An infrared sensor in a wafer loader looks over a white pusher under room lighting, and each of its two heads needs a holder for its lens, 240 a year in all. With the front face of the 3 mm carrier plate as datum, the holder passes through a 14.4 mm hole in the plate's 20 mm round end and is held by a cap behind it with an M14 x 1 thread 7 mm deep, which also carries the diode; the lens is plano-convex, 10 mm across, 2.8 mm thick and of 10.3 mm radius, and its flat side must face the diode 5.1 mm in front of the datum. The light's axis runs 5.35 mm above the pusher and the beam must start at least 1 mm clear of it, while the hood that shades the head ends 14 mm in front of the datum.

Lens and diode must share an axis, so thread, shoulder and lens seat are turned in one holding from 6061. Black anodising keeps room light from reflecting inside.

The aperture is 8.5 mm. Its lower edge lies 5.35 - 4.25 = 1.1 mm above the pusher; the lens's full 10 mm would leave only 0.35 mm. The ledge round it is the lens's seat, 7 mm in front of the plate. The curved face bulges 0.92 mm into the aperture, which puts the flat side at 7 + 0.92 - 2.8 = 5.1 mm.

A 10.1 mm bore runs from the seat to the rear end, so the lens drops in from behind and is glued. The barrel is 9 mm long in front of the plate and stays under the hood, and the lens's crown lies 1.1 mm behind its front face.

The 9 mm spigot reaches 6 mm into the cap. Its thread is cut 0.08 mm under size, to leave room for the anodising.

CAD program (OpenSCAD, mm):

```openscad
// Lens barrel. Origin: the shoulder that bears on the lens plate; the light leaves along +z.

$fn = 96;

RELIEF = [12.5, 2];  // diameter and width of the groove behind the outside thread
EDGE = 0.3;          // chamfer of small ends and mouths
LEAD_IN = 0.5;       // chamfer of large ends and mouths
BARREL_D = 20;
BARREL_L = 9;
MOUTH_D = 11.5;
MOUTH_L = 1;
APERTURE_D = 8.5;
BARREL_THREAD = 14;
BARREL_SPIGOT = 9;
LENS_BORE = 10.1;
LENS_SEAT = 2;

// Profile of an outside thread under a shoulder at z = 0, from its chamfered tip to its relief.
function stud(d, length) =
    let (root = RELIEF[0] / 2, width = RELIEF[1])
    [
        [root, -length],
        [d / 2, d / 2 - root - length],
        [d / 2, -width],
        [root, -width],
        [root, 0]
    ];

// Revolves a profile of [radius, z] about z.
module turned(profile) {
    rotate_extrude()
        polygon(profile);
}

BARREL_OUTSIDE = concat(stud(BARREL_THREAD, BARREL_SPIGOT), [
    [BARREL_D / 2, 0],
    [BARREL_D / 2, BARREL_L - LEAD_IN],
    [BARREL_D / 2 - LEAD_IN, BARREL_L]
]);
BARREL_MOUTH = [
    [MOUTH_D / 2, BARREL_L],
    [MOUTH_D / 2, BARREL_L - MOUTH_L],
    [APERTURE_D / 2, BARREL_L - MOUTH_L]
];
BARREL_BORE = [
    [APERTURE_D / 2, BARREL_L - LENS_SEAT],
    [LENS_BORE / 2, BARREL_L - LENS_SEAT],
    [LENS_BORE / 2, EDGE - BARREL_SPIGOT],
    [LENS_BORE / 2 + EDGE, -BARREL_SPIGOT]
];

module barrel() {
    turned(concat(BARREL_OUTSIDE, BARREL_MOUTH, BARREL_BORE));
}

barrel();
```
